- Corner piece that joins a drone's right tail panel to the tube carrying the tail.
- Datum: point on the tube's axis level with the panel's trailing edge. Distances run forward, and inboard along the panel.
- Tube: 22 mm outside, 20 mm bore, ending 147 mm forward. It stays in this piece for good, and a three-wire lead comes out of it.
- Panel: symmetrical section, chord 190 mm, 23 mm thick, beginning 24 mm inboard; 1 mm skins, with room inside from the nose back to 62 mm forward.
- Panel spar: 10 mm tube, 163 mm forward, ending 16 mm from the datum axis.
- Hinge pin: 3 mm, 52 mm forward, fitted from the outboard side and reaching 12 mm past the axis.
- The lead enters the panel 88 mm forward.
- Loads: 35 N and 3 N·m from the panel.
- Weather, 70 °C.
- 100 a year.

Tube, spar, pin and lead meet here from two directions, with a smooth skin outside. Powder-printed PA12 makes that in one piece without cores or a mould.

The body is a spindle round the tube, 30 mm across at its thickest, and a stub of the panel's section grows out of its side. The tube sits 68 mm deep in a 22.24 mm bore, a glue area of 4,700 mm², ample for 35 N. The wall thins to 1.1 mm at the front lip.

The spar's bore stops 15 mm from the axis, leaving almost 4 mm of wall beside the tube's bore, so neither tube cuts into the other. An 8 mm spigot locates the skins.

Behind the tube a 19 mm bore carries on to 62 mm from the trailing edge, short of the hinge pin. A 70 × 14 mm slot leads from it into the panel for the wires and saves weight. The 3.2 mm pin hole goes right through, so the pin enters from outboard.

The part in CadQuery (millimetres):

```python
"""Right tail socket."""

import math
import cadquery as cq

BOND = 0.1  # glue line under a formed shell
PARTING = 0.08  # each half shell stands so far off its parting plane
CREST = 0.32
SKIN = 1
WEDGE, EDGE = 62, 0.8  # the last 62 of every section are flat; half thickness of the trailing edge
WEDGE_HALF = 8
HINGE_HOLE = 3.2  # for a 3 mm pin
HINGE = 52
TAIL_TE_Y = 1047
TAIL_CHORD = 190
TAIL_HALF = 11.5
SOCKET_STUB = 24
SPIGOT = 8
TAIL_TUBE_D, TAIL_TUBE_ENDS = 22, (575, 900)
TAIL_SPAR_Y = -163
TAIL_SPAR_D = 10
TAIL_LEADS_Y = -88


def across(y):
    """The plane at y whose sketches are drawn in x and z; it extrudes toward the nose."""
    return cq.Workplane("XZ", origin=(0, y, 0))


FOIL_POINTS = {0: 0, 0.15: 2, 0.3: 4.5, 0.45: 8, 0.6: 12.5, 0.75: 18, 0.9: 25, 1.1: 37, 1.3: 53, 1.5: 69, 1.75: 89, 2: 109}  # t: run of the spline


def foil_side(length, high, angle, wall=0):
    """The upper side of an aerofoil as (y, z), wall under the outside: a NACA four-digit nose, a fair curve, then the flat wedge."""
    crest, slope = length * (CREST - 1), math.tan(math.radians(angle))

    def point(t):
        if t <= 1:
            s = 0.3 * t * t
            return cq.Vector(-length + length * CREST * t * t, high * (2.969 * 0.3 ** 0.5 * t - 1.26 * s - 3.516 * s ** 2 + 2.843 * s ** 3 - 1.015 * s ** 4))
        t, run = t - 1, -WEDGE - crest
        return cq.Vector(crest + run * t, high + (EDGE + WEDGE * slope - high) * t * t * (3 - 2 * t) + run * slope * t * t * (1 - t))

    points = [(-length + wall, 0)]
    for t in list(FOIL_POINTS)[1:]:
        along = (point(t + 0.0001) - point(t - 0.0001)).normalized()
        p = point(t) + cq.Vector(along.y, -along.x) * wall
        points.append((p.x, p.y))
    edge = EDGE - wall * math.hypot(1, slope)
    return points + [(min(0, edge / slope), max(0, edge))]


def tail_side(wall=0):
    return foil_side(TAIL_CHORD, TAIL_HALF, WEDGE_HALF, wall)


def foil_wire(x, upper):
    """The outline of a symmetric aerofoil in the plane at x, closed at the nose and at the trailing edge."""
    lower = [(y, -z) for y, z in reversed(upper)]
    runs = list(FOIL_POINTS.values())
    return (
        cq.Workplane("YZ", origin=(x, 0, 0))
        .spline(upper[:-1], parameters=runs)
        .lineTo(*upper[-1])
        .lineTo(*lower[0])
        .lineTo(*lower[1])
        .spline(lower[1:], parameters=[runs[-1] - run for run in reversed(runs)])
        .close()
    )


def cut_short(side, y):
    """A side whose flat ends at y."""
    (y0, z0), (y1, z1) = side[-2:]
    return side[:-1] + [(y, z0 + (z1 - z0) * (y - y0) / (y1 - y0))]


SOCKET = [(-215, 12.2), (-180, 14), (-130, 15), (-60, 13.5), (-12, 9.5)]  # y, radius


def make_right_tail_socket():
    end = SOCKET[0][0]
    socket = (
        cq.Workplane("XY")
        .spline([(r, y) for y, r in SOCKET])
        .tangentArcPoint((0, 2), relative=False)
        .lineTo(0, end)
        .close()
        .revolve(360, (0, 0, 0), (0, 1, 0))
    )

    stub = [(y, z + PARTING * (y > -TAIL_CHORD)) for y, z in tail_side()]
    socket = socket.union(foil_wire(-3, stub).extrude(3 - SOCKET_STUB))
    spigot = cut_short(tail_side(SKIN + BOND), -WEDGE)
    socket = socket.union(foil_wire(-SOCKET_STUB, spigot).extrude(-SPIGOT))

    tube = across(end).circle(TAIL_TUBE_D / 2 + 0.12).extrude(TAIL_TE_Y + end - TAIL_TUBE_ENDS[1])
    bore = across(end).circle(9.5).extrude(end + WEDGE)
    leads = (
        cq.Workplane("YZ", origin=(-SOCKET_STUB - SPIGOT, TAIL_LEADS_Y - 18, 0))
        .slot2D(70, 14)
        .extrude(SOCKET_STUB + SPIGOT)
    )
    spar = cq.Workplane("YZ", origin=(-15, TAIL_SPAR_Y, 0)).circle(TAIL_SPAR_D / 2 + 0.12).extrude(-30)
    hinge = cq.Workplane("YZ", origin=(0, -HINGE, 0)).circle(HINGE_HOLE / 2).extrude(50, both=True)
    return socket.cut(tube).cut(bore).cut(leads).cut(spar).cut(hinge)


result = make_right_tail_socket()
```
